A robot's forearm consists of two slim parallel rods that would lean over under a sideways push. Something must tie them into a stiff frame.

Datum: the middle of the forearm, x along the rods.
- Rod axes at y ±182 mm; the hinge pins' axes cross them at x ±440 mm.
- Flat seats, all in one plane, with M6 threads at x ±344 and ±369, y ±182, on bars 24 mm wide.
- Two more pairs of M6 threads in that plane, at x ±12.5, y ±165.
- The hinge pins are already in place when this part is fitted, and they alone set the rods' spacing.
- Sideways push: 50 N along y at one end of the forearm.
- Keep 50 mm away from the hinge axes.
- It moves with the forearm, so mass counts. 120 a year.

All twelve threads lie in one plane, so a flat sheet is enough. It is laser-cut from 3 mm 7075 and anodised, with no bends.

The outline is two crosses side by side, meeting at the rods' middle. Diagonals carry the push as pull and pressure along the strips, where a ladder of straight rungs would bend. The strips are about 22 mm wide. A push of 50 N puts about 35 N into each of a cross's two diagonals. The free length from crossing to corner is some 250 mm, which buckles only at about 560 N. The rest of the sheet is cut away to save mass.

The holes are 6.6 mm for M6. That play of 0.3 mm each way lets the sheet settle on rods already placed by their pins, instead of pulling them out of line.

The sheet measures 760 x 384 mm and ends 60 mm short of the hinge axes.

CAD program (FreeCAD, mm):

```python
"""Brace. Two crosses in one sheet, which keep the forearm square."""

import math
import FreeCAD as App
import Part
from FreeCAD import Vector

FOREARM = 880
CLEAR = {5: 5.5, 6: 6.6, 8: 9}
ROD_Y = 182
BAR, HEAD_L, HEAD_SCREWS = 24, 107, (71, 96)
BRACE_T, BRACE_STRIP, BRACE_PITCH, BRACE_SPREAD, BRACE_HUB_R, BRACE_FORK_R, BRACE_TAB = 3, 22, 176, 8, 80, 70, 11
CLAMP_L = 38
CLAMP_PITCH = 25
CLAMP_SCREW = 17


def both(*points):
    """Points, and their mirror images in x."""
    return [(side * x, y) for x, y in points for side in (1, -1)]


def rounded(corners):
    """An outline through corners (x, y, radius)."""
    points = [Vector(x, y, 0) for x, y, radius in corners]
    arcs = []
    for i, (x, y, radius) in enumerate(corners):
        corner = points[i]
        back = (points[i - 1] - corner).normalize()
        ahead = (points[(i + 1) % len(points)] - corner).normalize()
        half_angle = back.getAngle(ahead) / 2
        length = radius / math.tan(half_angle)
        middle = (back + ahead).normalize() * (radius / math.sin(half_angle) - radius)
        arcs.append((corner + back * length, corner + middle, corner + ahead * length))
    edges = []
    for i, (start, middle, end) in enumerate(arcs):
        edges.append(Part.LineSegment(arcs[i - 1][2], start).toShape())
        edges.append(Part.Arc(start, middle, end).toShape())
    return Part.Face(Part.Wire(edges))


Z = Vector(0, 0, 1)
CLAMP_HOLES = both((CLAMP_PITCH / 2, -CLAMP_SCREW))
BRACE_END_HOLES = [p for s in HEAD_SCREWS for y in (ROD_Y, -ROD_Y) for p in both((FOREARM / 2 - s, y))]
BRACE_MID_HOLES = [(x, side * (ROD_Y + y)) for side in (1, -1) for x, y in CLAMP_HOLES]

fork, out, inner = BRACE_STRIP / math.sqrt(2), ROD_Y + BAR / 2 - 2, ROD_Y - BAR / 2
tip, heel, tab = FOREARM / 2 - HEAD_SCREWS[0] + BRACE_TAB, FOREARM / 2 - HEAD_L, CLAMP_L / 2
quarter = [(tab, out, 3), (tab, BRACE_PITCH + fork - tab, 30), (BRACE_PITCH, fork, BRACE_HUB_R), (heel, heel - BRACE_PITCH - BRACE_SPREAD + fork, 20), (heel, out, 3),
           (tip, out, 3), (tip, inner + BRACE_SPREAD / 2, 10)]
half = quarter + [(BRACE_PITCH + fork, 0, BRACE_HUB_R)] + [(x, -y, r) for x, y, r in quarter[::-1]]
reach = BRACE_PITCH - fork

brace = rounded(half + [(-x, -y, r) for x, y, r in half]).extrude(Z * BRACE_T)
window = rounded([(reach, 0, BRACE_HUB_R), (0, reach, BRACE_FORK_R), (-reach, 0, BRACE_HUB_R), (0, -reach, BRACE_FORK_R)]).extrude(Z * BRACE_T)
holes = [Part.makeCylinder(CLEAR[6] / 2, BRACE_T, Vector(x, y, 0)) for x, y in BRACE_END_HOLES + BRACE_MID_HOLES]
brace = brace.cut([window] + holes)

result = brace
Part.show(result)
```
